People hug this care robot, so the left side of its trunk, below the arm, needs a soft surface that passes a light touch on to four film sensors underneath; it is wiped daily, and 100 are needed a year. With the waist's centre as datum (x left, y back, z up), the outside must continue the trunk's skin, which stands at x = 129 at z = 20 and x = 136 at z = 90 and curves round to the back; the recess for it starts at x = 104 and runs from z = -10 to 118, and the chest's own soft surface ends at y = -0.3. The sensors, 10 mm across, lie at y = 20 and 60, z = 30 and 84, on a hard shell that will follow the pad's inner face.

It has to be soft, closed against wiping and curved two ways. I mould it in foam with a skin of its own, since a cut sheet would leave open pores at the edges and would crease round the back corner.

I choose 5 mm at the side. The inner face has the skin's outline, drawn 5 mm smaller on each side, so the pad thickens round the corner: to about 5.3 mm over the two sensors at y = 60, and about 5.7 mm at the back edge. That is still even enough to cure evenly, feel much the same everywhere and pass a touch to all four sensors nearly alike. The inner face is smooth, and pockets for the sensors are left to the shell, where they are easier to hold to size.

The edges are plain planes, 0.3 mm inside the recess at top, bottom and back. In front the pad stops at y = 0.3, so the seam to the chest is 0.6 mm. The back edge is cut along y, which leaves a corner of about 50° at the skin, with the recess's wall close behind it. The pad is bonded to the shell over its whole area.

The part in build123d (millimetres):

```python
"""Left flank pad."""

import functools
import math
from bisect import bisect
from itertools import accumulate
from build123d import *

HERE = Location()
CUT, KEEP = Mode.SUBTRACT, Mode.INTERSECT
FAR = 600


def polar(radius, angle):
    return radius * math.cos(math.radians(angle)), radius * math.sin(math.radians(angle))


def outline(corners):
    """The face inside a belt round circles (u, v, radius), taken counter-clockwise; a negative radius rounds an inside corner."""
    spans = []
    for (u0, v0, r0), (u1, v1, r1) in zip(corners, corners[1:] + corners[:1]):
        normal = math.degrees(math.atan2(v1 - v0, u1 - u0) - math.acos((r0 - r1) / math.hypot(u1 - u0, v1 - v0)))
        spans.append((Vector(u0, v0) + polar(r0, normal), Vector(u1, v1) + polar(r1, normal), normal))
    edges = []
    for (u, v, r), (_, arrive, before), (leave, end, after) in zip(corners, spans[-1:] + spans[:-1], spans):
        sweep = (after - before) % 360 if r > 0 else -((before - after) % 360)
        if (leave - arrive).length > 1e-4:
            edges.append(Edge.make_three_point_arc(arrive, Vector(u, v) + polar(r, before + sweep / 2), leave))
        edges.append(Edge.make_line(leave, end))
    return Face(Wire(edges))


def oblong(u0, u1, v0, v1, r=0):
    return [(u0 + r, v0 + r, r), (u1 - r, v0 + r, r), (u1 - r, v1 - r, r), (u0 + r, v1 - r, r)]


def prism(axis, start, end, corners, place=HERE):
    """The outline drawn across an axis (in y, z across x; x, z across y; x, y across z), from start to end along it."""
    plane = {"x": Plane.YZ.offset(min(start, end)), "y": Plane.XZ.offset(-max(start, end)), "z": Plane.XY.offset(min(start, end))}[axis]
    face = outline(corners) if len(corners) > 1 else Face(Wire.make_circle(corners[0][2])).moved(Pos(*corners[0][:2]))
    return Solid.extrude(plane * face, plane.z_dir * abs(end - start)).moved(place)


FOAM_WALL = 5  # pads of skinned foam on chest, flanks and face
SEAM = 0.6  # gap between neighbouring shells
TORSO = [(-36, -100, 100, -74, 92, 3.2), (-32, -113, 113, -86, 104, 3.3), (-18, -123, 123, -95, 113, 3.4), (20, -129, 129, -100, 117, 3.4), (90, -136, 136, -104, 119, 3.3),
         (130, -134, 134, -104, 119, 3.2), (200, -124, 124, -102, 119, 3), (275, -118, 118, -99, 118, 2.9), (315, -109, 109, -98, 110, 2.6), (345, -100, 100, -97, 100, 2.3), (378, -92, 92, -95, 90, 2.1)]


def section(z, x0, x1, y0, y1, n):
    """A rounded outline at height z, between an ellipse and a rectangle."""
    turns = [k * math.pi / 200 for k in range(401)]
    full = lambda v: math.copysign(abs(v) ** (2 / n), v) if abs(v) > 1e-9 else 0
    fine = [Vector((x0 + x1 + (x1 - x0) * full(-math.sin(t))) / 2, (y0 + y1 + (y1 - y0) * full(math.cos(t))) / 2, z) for t in turns]
    run = [0, *accumulate((b - a).length for a, b in zip(fine, fine[1:]))]
    spots = [(bisect(run, s := run[-1] * k / 24) - 1, s) for k in range(24)]
    points = [fine[i] + (fine[i + 1] - fine[i]) * ((s - run[i]) / (run[i + 1] - run[i])) for i, s in spots]
    return Wire([Edge.make_spline(points, periodic=True, parameters=list(range(25)))])


def even(rows, step):
    """Rows at even steps, on curves that pass through the given ones without overshooting."""
    steps = [math.hypot(b[0] - a[0], max(abs(v - u) for u, v in zip(a[1:5], b[1:5]))) for a, b in zip(rows, rows[1:])]
    rates = [[(v - u) / h for u, v in zip(a, b)] for a, b, h in zip(rows, rows[1:], steps)]
    slopes = [rates[0], *([2 * p * q / (p + q) if p * q > 0 else 0 for p, q in zip(a, b)] for a, b in zip(rates, rates[1:])), rates[-1]]
    out, count = [], max(round(sum(steps) / step), 8)
    for i in range(count):
        s, k = i * sum(steps) / (count - 1), 0
        while k < len(steps) - 1 and s > steps[k]:
            s, k = s - steps[k], k + 1
        t, h = s / steps[k], steps[k]
        out.append([(1 + 2 * t) * (1 - t) ** 2 * a + t * (1 - t) ** 2 * h * p + t * t * (3 - 2 * t) * b + t * t * (t - 1) * h * q for a, b, p, q in zip(rows[k], rows[k + 1], slopes[k], slopes[k + 1])])
    return out


def skin(rows, wall=0.0, shut=(False, False), step=20):
    """The solid through the rows; with a wall, the room inside it, which runs past each end that isn't shut."""
    return lofted(tuple(rows), wall, shut, step)


@functools.cache
def lofted(rows, wall, shut, step):
    rows = even(rows, step)
    if wall:
        near = [(rows[max(k - 1, 0)], rows[min(k + 1, len(rows) - 1)]) for k in range(len(rows))]
        lean = [[math.atan2((b[i] - a[i]) * (-1) ** i, b[0] - a[0]) for i in range(1, 5)] for a, b in near]
        rise = [sum(math.sin(v) for v in four) / 4 * wall for four in lean]
        rows = [[r[0] + up, *(r[i] - (-1) ** i * (wall / math.cos(v) - up * math.tan(v)) for i, v in enumerate(four, 1)), r[5]] if max(map(abs, four)) < 1.2 else
                [r[0] + up, *(r[i] - (-1) ** i * wall * math.cos(v) for i, v in enumerate(four, 1)), r[5]] for r, four, up in zip(rows, lean, rise)]
        for end, way, closed in ((0, -1, shut[0]), (-1, 1, shut[1])):
            rows[end][0] += -rise[end] + way * (-wall if closed else 0.5)
    return Solid.make_loft([section(*r) for r in rows])


PANEL_TOP = 118
COLLAR_SEAM = 296
FLANK_PAD_X = 104


def torso(depth):
    """What lies so deep under the torso's skin."""
    return skin(TORSO, depth, (True, False))


def padding(form, voids):
    with BuildPart() as pad:
        add(form)
        for void in voids:
            add(void, mode=CUT)
    return pad.part


def outside(region):
    return Solid.make_box(FAR, FAR, FAR, Plane((-FAR / 2, -FAR / 2, -FAR / 4))).cut(region)


def portion(shell, keep, *cuts):
    with BuildPart() as part:
        add(shell)
        add(keep, mode=KEEP)
        for cut in cuts:
            add(cut, mode=CUT)
    return part.part


def flank_outline(gap):
    return prism("x", FLANK_PAD_X - gap, FAR, oblong(-10 - gap, FAR, -10 - gap, PANEL_TOP + gap))


def back_outline(gap):
    return prism("y", SEAM / 2 if gap < 0 else -SEAM / 2, FAR, oblong(-FAR, FAR, -FAR, COLLAR_SEAM + gap))


def flank_pad():
    return torso(0), [outside(portion(flank_outline(-SEAM / 2), back_outline(-SEAM / 2))), torso(FOAM_WALL)]


@functools.cache
def make_flank_pad():
    return padding(*flank_pad())


result = make_flank_pad()
```
